- Watertight body for a camera that tilts 140° either way in a fork.
- Datum: the tilt axis, midway between the fork's arms, whose faces are 34 out. The fork's back is 75 behind the axis.
- Right arm: seal for 18 from 34 to 38 out, 15 bore bearing from 38 to 43. A motor drives there by a 4 mm square; 0.6 N m.
- A stop groove in that arm, at radius 28, takes a 4 mm pin, which stands straight behind the axis when the camera looks ahead.
- A lid with the left pivot closes the left side: spigot 92, rim 120 × 4, four M3 screws on a circle of 106, the first 64° up from aft.
- Inside: a camera module 38 deep, on a foot 52 long, held by two M3 screws 44 apart, one above the other, 22 ahead of the axis.
- Outside: a window 42 × 42 × 4 ahead, and two lamp tiles 22 × 38 × 4 above it. An M4 × 8 cap screw is sunk in the rim, 88° up from aft.
- 15 m of water, knocks of 250 N; 40 a year.

Nearly every face is round the tilt axis, so I turn the drum from 6061-T6 bar and mill the rest. It is 140 across and 66 wide, which leaves 5 to the fork's back and 1 to each arm.

The right pivot is part of the drum: 18 for the seal, then 15 for the bearing, with a 4 mm square socket 8 deep in its end. One piece there means no joint to leak, but the socket runs on through a hole of 8 into the room, so only the arm's seal keeps water from the camera. Under that seal's lip, bare 6061 would be scored by grit until it leaks. So I have the 18 turned to 17.95, hard anodised 0.05 thick, which brings it back to 18, and polished, with all else masked, or the coat would tighten the bearing's seat, the square, the pin's hole and the threads. The lid's pivot runs in a like seal and opens to the same room, so I ask its designer for the same coat on its 18. The left side opens to a room of 92, deep enough for the module, with a 4 mm step for the lid and four M3 threads.

Glass needs flat seats. Two flats lie 63 from the axis, 52° apart, so they just miss each other. The panes are let in by 4 and glued, with 13 mm of metal behind. The camera looks through a hole of 24, and each lamp's leads pass one of 5. The pin's hole, 7 deep, is on the right face.

The model, in CadQuery:

```python
"""Camera drum. x aft, y up; its own trunnion has a square socket for the tilt gearmotor."""

from math import cos, radians, sin, tan
import cadquery as cq

SIDES = (-1, 1)
PITCH = {3: 0.5, 4: 0.7, 5: 0.8, 6: 1, 8: 1.25, 10: 1.5, 12: 1.75, 16: 2}
TIGHT = 0.008  # on the diameter of the pivot, where the bearing's ring is pressed home: m5
TILT_R = 70
TILT_Y = 33
TILT_FLAT = 63
TILT_FLOOR = -22
TILT_ROOM = 46
LID_SCREWS = 53
FORK_Y = 34
DRUM_SCREW, DRUM_DIMPLE, DRUM_SLOT_AT, DRUM_SLOT, WINDOW_SLOT = 88, (64, 107), 82, (64, 30, 3, 1.5), (26, 36, 3, 1.5)  # a slot: place, length, width, depth
TILT_STOP = 28
STOP_HOLE = (4, 7)
WINDOW_T = 4
TILT_SQUARE = (4, 8)


def polar(r, angle):
    return r * cos(radians(angle)), r * sin(radians(angle))


def radial(r, angle):
    """A plane facing outward at this radius, with its y along the drum's axis."""
    return cq.Plane((*polar(r, angle), 0), (*polar(1, angle + 90), 0), (*polar(1, angle), 0))


def tapped(d, depth):
    """A blind thread down from the origin: the tap drill goes three pitches deeper."""
    r, end = (d - PITCH[d]) / 2, -depth - 3 * PITCH[d]
    return (
        cq.Workplane("XZ")
        .polyline([(0, 0), (d / 2, 0), (d / 2, -depth), (r, -depth), (r, end), (0, end - r / tan(radians(59)))])
        .close()
        .revolve(360, (0, 0, 0), (0, 1, 0))
        .val()
    )


DRUM_WINDOWS = [(180, (42, 42, 4), 24, [0]), (128, (22, 38, 4), 5, [-12.5, 12.5])]  # angle, size, bore and places of the camera's window and of its two lamps
MODULE_SCREWS = [(-22, s * 22) for s in SIDES]

end = -FORK_Y - 9
shoulder = -FORK_Y - 4
pivot = 7.5 + TIGHT / 2

# the trunnion, from its end to the drum's face: 15 for the 6802, 18 for the seal, over its hard anodised and polished coat
trunnion = [
    (pivot - 0.3, end), (pivot, end + 0.3), (pivot, shoulder),
    (9 - 0.3, shoulder), (9, shoulder + 0.3), (9, -TILT_Y),
]
drum = (
    cq.Workplane("XZ")
    .polyline([
        (2.1, end), *trunnion,
        (TILT_R - 2, -TILT_Y), (TILT_R, -TILT_Y + 2),
        (TILT_R, TILT_Y - 2), (TILT_R - 2, TILT_Y),
        (60, TILT_Y), (60, TILT_Y - 4),
        (TILT_ROOM + 1, TILT_Y - 4), (TILT_ROOM, TILT_Y - 5),
        (TILT_ROOM, TILT_FLOOR), (4, TILT_FLOOR),
        (4, end + TILT_SQUARE[1]), (2.1, end + TILT_SQUARE[1]),
    ])
    .close()
    .revolve(360, (0, 0, 0), (0, 1, 0))
)
drum = drum.cut(cq.Workplane(origin=(0, 0, end)).rect(TILT_SQUARE[0], TILT_SQUARE[0]).extrude(TILT_SQUARE[1]))

for angle, (w, h, r), bore, places in DRUM_WINDOWS:
    flat = radial(TILT_FLAT, angle)
    pane = cq.Sketch().rect(w, h).vertices().fillet(r)
    panes = [pane.moved(cq.Location(cq.Vector(at, 0, 0))) for at in places]
    drum = (
        drum
        .cut(cq.Workplane(flat).rect(100, 100).extrude(10))
        .cut(cq.Workplane(flat).placeSketch(*panes).extrude(-WINDOW_T))
        .cut(cq.Workplane(flat).pushPoints([(at, 0) for at in places]).circle(bore / 2).extrude(-25))
    )

top = cq.Plane((0, 0, TILT_Y), (*polar(1, DRUM_SLOT_AT), 0), (0, 0, 1))
for face, (at, long, wide, deep) in ((radial(TILT_FLAT, 180), WINDOW_SLOT), (top, DRUM_SLOT)):
    drum = drum.cut(cq.Workplane(face).center(at, 0).slot2D(long, wide, 90).extrude(-deep))

drum = (
    drum
    .cut(cq.Workplane(origin=(0, 0, TILT_Y)).pushPoints([polar(*DRUM_DIMPLE)]).circle(5 / 2).extrude(-4))
    .cut(cq.Workplane(radial(TILT_R, DRUM_SCREW)).circle(9 / 2).extrude(-4))
    .cut(cq.Workplane(obj=tapped(4, 9).moved(radial(TILT_R - 4, DRUM_SCREW).location)))
    .cut(cq.Workplane(origin=(TILT_STOP, 0, -TILT_Y)).circle(STOP_HOLE[0] / 2).extrude(STOP_HOLE[1]))
)

lid_screws = [(*polar(LID_SCREWS, 64 + k * 90), TILT_Y - 4) for k in range(4)]
module_screws = [(x, y, TILT_FLOOR) for x, y in MODULE_SCREWS]
for depth, screws in ((8, lid_screws), (6, module_screws)):
    for place in screws:
        drum = drum.cut(cq.Workplane(obj=tapped(3, depth).translate(cq.Vector(*place))))

result = drum
```
